This block hinges a rotor arm to the side of a folding drone; 60,000 a year, two a craft. Take heights from the underside of the arm's root and distances from the upright hinge axis. The root is 11.4 mm wide and 9.9 mm high, under a 0.2 mm washer, and its 8 mm journal ends at 12 mm. The body's skin lies 9.5 mm inward, with a window reaching 10.3 mm to one side, 12.9 mm to the other, and up to 16.7 mm. Inside, two bosses for 2 mm screws stand 17.4 mm inward and 6.6 mm to each side, their tops at -0.15 mm. A separate lower lug is screwed on from below by two 1.7 mm screws: one 6.3 mm inward and 7.2 mm toward the window's 10.3 mm side, the other 7.9 mm inward and 8.6 mm toward its 12.9 mm side. The lug's tenon, 7.1 by 1.9 mm, rises to 3 mm, its middle 9.4 mm inward and 0.8 mm toward the 12.9 mm side. The arm swings through about 120 degrees and must stop at both ends: folded toward the window's 12.9 mm side, 1.1 degrees outward off the body's length at the rear and 3.7 in front, where a 0.55 mm pad on the root makes up the difference; open, at 121 degrees, where a 0.4 mm pad on the root's other side meets the stop. Up to six thin wires leave the hollow journal and run inward. Worst load: 15 N upward, 103 mm out.

15 N at 103 mm is 1.55 N m on a block that a hand can cover, so I choose glass-filled nylon, injection moulded in one piece.

The upper lug holds the journal in an 8.1 mm bore with a chamfered mouth. Above the bore a tunnel 5.4 mm wide and 3.5 mm high leads the wires inward, under a roof of about 1.3 mm. The walls of the root's room are the stops, one for the folded arm and one for the open one, so no separate stop is needed.

A plug passes the window with 0.1 mm to spare, and outside it the lug overlaps the window's side edges. Inside, two ears 2 mm thick reach the bosses. The arm's moment tries to bend them, so each has a gusset on both sides of its screw, rising to 8.5 mm at the plug. Pockets beside the tunnel and behind a stop keep the walls even, so that the thick lug does not sink.

CAD program (CadQuery, mm):

```python
"""Clevis. Upper lug, stops and ears of the front left and rear right arms' hinges."""

import math
import cadquery as cq

SIDES = (-1, 1)
DRAFT = 0.6  # ribs, bosses and hidden walls
PILOT = 1.35
BIG_CLEAR = 2.2
BIG_HEAD = 3.8
ROOT = 5.7
ROOT_H = 9.9
OPEN_ANGLE = 121
LUG_BACK, LUG_FORE, LUG_AFT, LUG_OUT, LUG_SLANT = 9.5, -11, 13.6, -6.3, 3.2
LUG_TOP = 16.6
LUG_PLAY = 0.15
PLUG_END, PLUG_STEP = 11.6, 0.8  # the part of the clevis that enters the wall
EAR_Z, EAR_T, EAR_HALF, EAR_END, GUSSET_TOP = -LUG_PLAY, 2, 3.2, 19.7, 8.5
EARS = [(s * 6.6, 17.4) for s in SIDES]
STOP_PAD, STOP_X, STOP_RECESS = 0.4, 12.2, 0.4
UPPER_JOURNAL = 8
JOURNAL_PLAY = 0.1
JOURNAL_TOP = 12
LEAD_IN = 0.3
WIRE_WAY = (11.8, 15.3)
CAM_SCREWS = [(-7.2, 6.3), (8.6, 7.9)]
TENON = (-2.8, 4.4, 8.4, 10.4)
WEB_Y = 7.2
SHIM_T = 0.2
REAR = dict(folded=1.1)
ALONG_X = "YZ"  # sketch in y and z
ALONG_Y = "ZX"  # sketch in z and x


def tan(degrees):
    return math.tan(math.radians(degrees))


def polar(r, degrees):
    return r * math.cos(math.radians(degrees)), r * math.sin(math.radians(degrees))


def rect(u0, u1, v0, v1, r=0):
    return [(u0, v0, r), (u1, v0, r), (u1, v1, r), (u0, v1, r)]


def outline(plane, corners, inset=0):
    """A closed wire on a workplane through corners (u, v) or (u, v, radius), moved inward by inset."""
    points = [cq.Vector(c[0], c[1], 0) for c in corners]
    sense = math.copysign(1, sum(p.cross(q).z for p, q in zip(points, points[1:] + points[:1])))
    for k, corner in enumerate(corners):
        back = (points[k - 1] - points[k]).normalized()
        on = (points[(k + 1) % len(points)] - points[k]).normalized()
        half, middle = back.getAngle(on) / 2, (back + on).normalized()
        move = inset * math.copysign(1, on.cross(back).z * sense)
        p = points[k] + middle * (move / math.sin(half))
        r = corner[2] - move if len(corner) > 2 and corner[2] else 0
        start, end = p + back * (r / math.tan(half)), p + on * (r / math.tan(half))
        plane = plane.lineTo(start.x, start.y) if k else plane.moveTo(start.x, start.y)
        if r:
            mid = p + middle * (r / math.sin(half) - r)
            plane = plane.threePointArc((mid.x, mid.y), (end.x, end.y))
    return plane.close()


def slab(corners, start, end, draft=0, at="XY"):
    """An outline extruded from start to end, narrowing by its draft."""
    base = outline(cq.Workplane(at).workplane(offset=start), corners)
    return outline(base.workplane(offset=end - start), corners, abs(end - start) * tan(draft)).loft(ruled=True)


LUG_SEAT = ROOT_H + SHIM_T  # underside of the upper lug


def root_room():
    """The room for the root, between the stop for the open arm and the stop for the folded one."""
    along, square = polar(1, -OPEN_ANGLE), polar(1, -OPEN_ANGLE - 90)
    on_pad = lambda s: tuple((ROOT + STOP_PAD + 0.02) * n + s * d for n, d in zip(square, along))
    stop, tip = ROOT - STOP_X * tan(REAR["folded"]) + 0.02, on_pad(4.6)
    recess = [(LUG_FORE + STOP_RECESS + LUG_SLANT * (LUG_BACK - y) / (LUG_BACK - LUG_OUT), y) for y in (tip[1], LUG_BACK + 0.3)]
    plan = [(-3.2, WEB_Y), (-6.95, 3), on_pad(3.6), tip, *recess, (-20, LUG_BACK + 0.3), (-20, -10), (20, -10), (20, stop + 0.4),
            (STOP_X, stop), (STOP_X - 1.6, stop + 0.1), (STOP_X - 2, ROOT + 0.3), (6.4, ROOT + 0.3), (5.2, WEB_Y)]
    return slab(plan, -LUG_PLAY, LUG_SEAT, 0.5)


def clevis_holes():
    """The upper journal's bearing, the socket for the lower lug's tenon, and the screws' holes."""
    r = (UPPER_JOURNAL + JOURNAL_PLAY) / 2
    bearing = (
        cq.Workplane("XZ")
        .polyline([(0, LUG_SEAT), (r + LEAD_IN, LUG_SEAT), (r, LUG_SEAT + LEAD_IN), (r, JOURNAL_TOP + 0.2), (0, JOURNAL_TOP + 0.2)])
        .close()
        .revolve(360, (0, 0, 0), (0, 1, 0))
    )
    socket = slab(rect(*TENON, 0.5), -LUG_PLAY, LUG_SEAT - 1.5, 0.5)
    underside = cq.Workplane("XY", origin=(0, 0, -LUG_PLAY))
    pilots = underside.pushPoints(CAM_SCREWS).circle((PILOT + 0.1) / 2).extrude(8 + LUG_PLAY, taper=0.5)
    ear_holes = cq.Workplane("XY", origin=(0, 0, EAR_Z)).pushPoints(EARS).circle(BIG_CLEAR / 2).extrude(EAR_T)
    return [bearing, socket, pilots, ear_holes]


def clevis_cores():
    """The wires' way inside the upper lug, a pocket on each side of it, and one behind the stop."""
    low, high = WIRE_WAY
    return [slab(rect(*across, 0.6), PLUG_END, end, DRAFT, ALONG_Y)
            for across, end in (((low, high, -2.7, 2.7), -2.7), ((low - 0.3, high, -7.6, -5.1), -2.5), ((low - 0.3, high, 5.1, 9.4), -3.5),
                                ((EAR_T + 0.6, ROOT_H, -8.4, -4.8), LUG_BACK - 0.9))]


lug_side = (
    cq.Workplane(ALONG_X)
    .polyline([(LUG_BACK, -1), (LUG_BACK, LUG_TOP), (-8, LUG_TOP - (LUG_BACK + 8) * tan(0.55)), (-8, -1)])
    .close()
    .extrude(20, both=True)
)
clevis = (
    cq.Workplane("XY", origin=(0, 0, -LUG_PLAY))
    .polyline([(LUG_FORE, LUG_BACK), (LUG_FORE + LUG_SLANT, LUG_OUT), (LUG_AFT - LUG_SLANT, LUG_OUT), (LUG_AFT, LUG_BACK)])
    .close()
    .extrude(LUG_TOP + 1 + LUG_PLAY)
    .edges("|Z").edges("<Y").fillet(3.5)
    .intersect(lug_side)
    .faces(">Z").edges("not >Y").fillet(1.3)
    .cut(root_room())
)

# plug, ears, cores and holes
above = cq.Workplane("XY", origin=(0, 0, -LUG_PLAY)).box(40, 20, 20 + LUG_PLAY, centered=(True, False, False))
plug = slab(rect(-1, LUG_TOP, LUG_FORE + PLUG_STEP, LUG_AFT - PLUG_STEP, 0.4), LUG_BACK, PLUG_END, DRAFT, ALONG_Y)
clevis = clevis.union(plug.intersect(above))

floor, clear, reach = EAR_Z + EAR_T, BIG_HEAD / 2 + 0.15, EAR_END - PLUG_END
gusset = (
    cq.Workplane(ALONG_X)
    .polyline([(PLUG_END, EAR_Z), (EAR_END, EAR_Z), (EAR_END, floor + 0.4), (PLUG_END, GUSSET_TOP)])
    .close()
    .extrude(20, both=True)
)
for x, _ in EARS:
    head_room = (
        cq.Workplane("XY", origin=(0, 0, floor))
        .polyline([(x - clear, PLUG_END), (x + clear, PLUG_END), (x + clear + reach * tan(DRAFT), EAR_END),
                   (x - clear - reach * tan(DRAFT), EAR_END)])
        .close()
        .extrude(15 - floor)
    )
    ear = slab(rect(-5, 15, x - EAR_HALF, x + EAR_HALF), PLUG_END, EAR_END, DRAFT, ALONG_Y).intersect(gusset)
    clevis = clevis.union(ear.cut(head_room))

for tool in clevis_cores() + clevis_holes():
    clevis = clevis.cut(tool)

result = clevis
```
